We need the piece that joins a trombone's bell to the tuning sleeve behind it. Take the plane where the two tubes meet as datum. Behind it is a parallel sleeve, 21.3 mm outside. Ahead is the bell's stem, also 21.3 mm outside at the datum and growing by 0.06 mm in diameter for each millimetre forward. A brace stands square on the side of your piece, centred on the datum, with a foot 13 mm across.

As the worst case, let the joint carry the whole bell: 0.33 kg centred 360 mm ahead, or about 1.2 N m. The joint must be airtight and stand sweat. It shows, so it should look finished. 1,000 a year.

Two thin tubes meet end to end, so the ferrule laps both and is soldered. It is turned from nickel silver, which resists sweat and contrasts with the brass.

It is 19 mm long, 9.5 mm over each tube. Treated as a thin ring, each lap sees 1,200 / (π x 10.7² x 9.5) = 0.35 MPa, little for soft solder. The length also leaves 3 mm beyond each side of the brace's foot.

The rear bore is 21.4 mm, giving 0.1 mm of solder room. The front bore starts at the same size and opens at the stem's own taper, so the gap stays even; a parallel bore would jam on the growing stem. Outside it is 23 mm, which leaves 0.8 mm of wall at the sleeve and about 0.5 mm at the wide end of the taper. Both outer edges have a 0.3 mm chamfer.

CAD program (CadQuery, mm):

```python
"""Bell ferrule. Joins the large tuning sleeve to the bell's stem.

z runs forward from the ferrule's rear end; the tubes meet at z = 9.5.
"""

import cadquery as cq

GAP = 0.1  # solder room on a diameter
EDGE = 0.3
FERRULE_L = 19
LARGE = (20, 21.3, 23)
STEM_TAPER = 0.06

_, sleeve_d, d = LARGE
bore_r = (sleeve_d + GAP) / 2
stem_r = bore_r + STEM_TAPER * FERRULE_L / 4

# straight bore for the sleeve, tapered bore for the stem
bore = (
    cq.Workplane("XZ")
    .polyline([
        (0, 0),
        (bore_r, 0),
        (bore_r, FERRULE_L / 2),
        (stem_r, FERRULE_L),
        (0, FERRULE_L),
    ])
    .close()
    .revolve(360, (0, 0, 0), (0, 1, 0))
)

result = (
    cq.Workplane("XY")
    .circle(d / 2)
    .extrude(FERRULE_L)
    .faces("<Z or >Z")
    .edges()
    .chamfer(EDGE)
    .cut(bore)
)
```
